Above a standing patient, a steel tray 380 mm wide carries a round drum in its middle. The two spaces between the drum and the tray's ends lie open, with leads in view and dust falling in. Cover them: two alike per product, 120 a year. Datum: tray floor, drum axis; y points to the tray's end.
- Drum: radius 275 mm at the floor, 102 mm high, its wall leaning in by 2°.
- Tray end: upright face at y 349, with a 3 mm bend radius at its foot; its top edge is 72 mm up.
- Leads cross from the end to the drum at x 0, 52 mm up.
- The floor has 5.5 mm holes at x ±173, y 310, open to tapping screws 4.2 mm from below.
- Only a cleaning hand loads it.

With no real load, thin sheet will do: 1.5 mm steel, laser-cut, folded and painted. It becomes a small bridge standing on the tray's floor.

The top lies 70 mm up, 2 mm below the tray's edge, so the leads at 52 mm pass beneath. Its inner edge is an arc of 275.5 mm radius that follows the drum. The arc leaves only 70 mm of top at the middle, but 135 mm at the sides, where the cover reaches round the drum to y 210.

Both sides fold down to the floor and then inward as feet. The feet have 3.2 mm holes in which 4.2 mm tapping screws cut their own thread from below, so no screw shows on top. Each foot starts at y 240, clear of the drum.

It is 378 mm wide, 1 mm inside the tray on each side. The far edge stops at y 345.5, so it doesn't ride up on the tray's bend.

The model, in OpenSCAD:

```openscad
// Head wing.

$fn = 96;

SKIN = 1.5;
HALO_R = 275;
WALL_W = 380;
WALL_Y = 355;
WALL_TOP = 2222;
BEAM_Z = 2150;
BEAM_T = 3;

BEAM_END = WALL_Y - 2 * BEAM_T;
WING_BOLTS = [for (x = [-173, 173]) [x, 310]];

half = WALL_W / 2 - 1;
top = WALL_TOP - BEAM_Z - 2;
t = SKIN;
near = 210;
far = BEAM_END - BEAM_T - 0.5;
eps = 0.01;

function arc(r, y, angles) = [for (a = angles) [r * cos(a), y + r * sin(a)]];

// Section of a square bend and its leg. The bend begins at the origin, on the inside face, and the leg ends height above that face.
module flange(height, t, r) {
    step = 360 / $fn;
    polygon(concat(
        [[-eps, -t]],
        arc(r + t, r, [-90 : step : 0]),
        [[r + t, height], [r, height]],
        arc(r, r, [0 : -step : -90]),
        [[-eps, 0]]
    ));
}

// Extrudes an XZ section from y0 to y1.
module along_y(y0, y1) {
    translate([0, y1, 0])
        rotate([90, 0, 0])
            linear_extrude(y1 - y0)
                children();
}

module head_wing() {
    difference() {
        union() {
            difference() {
                translate([2 * t - half, near, top - t])
                    cube([2 * (half - 2 * t), far - near, t]);
                translate([0, 0, -eps])
                    cylinder(d = 2 * HALO_R + 1, h = top + 2 * eps, $fn = 720);
            }
            for (s = [0, 1]) mirror([s, 0, 0]) {
                along_y(near, far)
                    translate([half - 2 * t, top - t])
                        mirror([0, 1])
                            flange(top - 3 * t, t, t);
                along_y(240, far)
                    translate([half - t, 2 * t])
                        mirror([1, 1])
                            flange(24, t, t);
            }
        }
        for (p = WING_BOLTS)
            translate([p.x, p.y, -eps])
                cylinder(d = 3.2, h = t + 2 * eps);
    }
}

head_wing();
```
